This is the visible upright wall of a round robot base: 500 mm outside diameter, 160 mm high, front and sides in one unbroken surface. The rear 110 degrees belong to a removable door. Datum is the drum's axis and the wall's lower edge.

A flat disc of 493.8 mm diameter closes the top and is cemented inside the wall. Near each end of the wall, 58 degrees from straight back and 25 mm up, a bracket behind it takes an M4 screw with a washer; there must be play for adjustment.

Two 60 GHz radars stand 10 mm behind the wall, 20 degrees to each side of straight ahead. They look through it, so it has to let their beams pass evenly, and no window may show. Indoor use, with light knocks from feet and trolleys. 200 a year.

The radars rule out metal and decide the thickness. At about 62 GHz the wavelength in ABS is close to 2.95 mm, and a wall one wavelength thick reflects little. So I take 3 mm sheet, which also stands up to knocks. The thickness must be even, and a deep-drawn drum would thin out. A flat strip, laser-cut and rolled hot round a form, keeps its 3 mm. It is then painted, with no metal flake in the paint.

The inner radius is 247 mm, which leaves 0.1 mm round the disc for cement. The wall covers 249.5 degrees: the door's 110 are left free, and a 1 mm seam at each end takes up differences in the strip's length.

Two 5.5 mm holes, 25 mm up and about 12 mm from the ends, hold the free corners to their brackets. They are wide for M4, so the ends can be lined up with the door. The front has no hole or joint.

The model, in OpenSCAD:

```openscad
// Drum wall.

$fn = 96;

SIDES = [1, -1];  // to either side of straight back
CLEAR_M5 = 5.5;  // ISO 273 clearance hole
DIAMETER = 500;
SKIRT_Z = 38;
DRUM_H = 160;
SHELL_T = 3;
SHELL_R = DIAMETER / 2 - SHELL_T;
SEAM_ANGLE = 1 / SHELL_R * 180 / PI;  // the walls are open strips, wrapped round their tops; a 1 mm seam takes up their length
DOOR_ANGLE = 110;  // the rear of the drum comes off for the fuses and plugs
WALL_STAYS = [for (s = SIDES) 90 + s * 58];  // angles of the brackets for the wall's ends
STAY_HOLE_Z = 13;
BASE_Z = 46;
BASE_T = 4;
BASE_TOP = BASE_Z + BASE_T;

STAY_LOW = BASE_TOP + STAY_HOLE_Z - SKIRT_Z;

// Section of a rolled wall
module wall_section(height, t = SHELL_T) {
    translate([SHELL_R + SHELL_T / 2 - t / 2, 0])
        square([t, height]);
}

module rolled(middle, sweep, height, screws) {
    difference() {
        rotate([0, 0, middle - sweep / 2])
            rotate_extrude(angle = sweep, $fn = 360)
                wall_section(height);
        for (screw = screws)
            rotate([0, 0, screw[0]])
                translate([SHELL_R, 0, screw[1]])
                    rotate([0, 90, 0])
                        cylinder(h = 4 * SHELL_T, d = CLEAR_M5, center = true);
    }
}

rolled(-90, 360 - DOOR_ANGLE - 2 * SEAM_ANGLE, DRUM_H, [for (a = WALL_STAYS) [a, STAY_LOW]]);
```
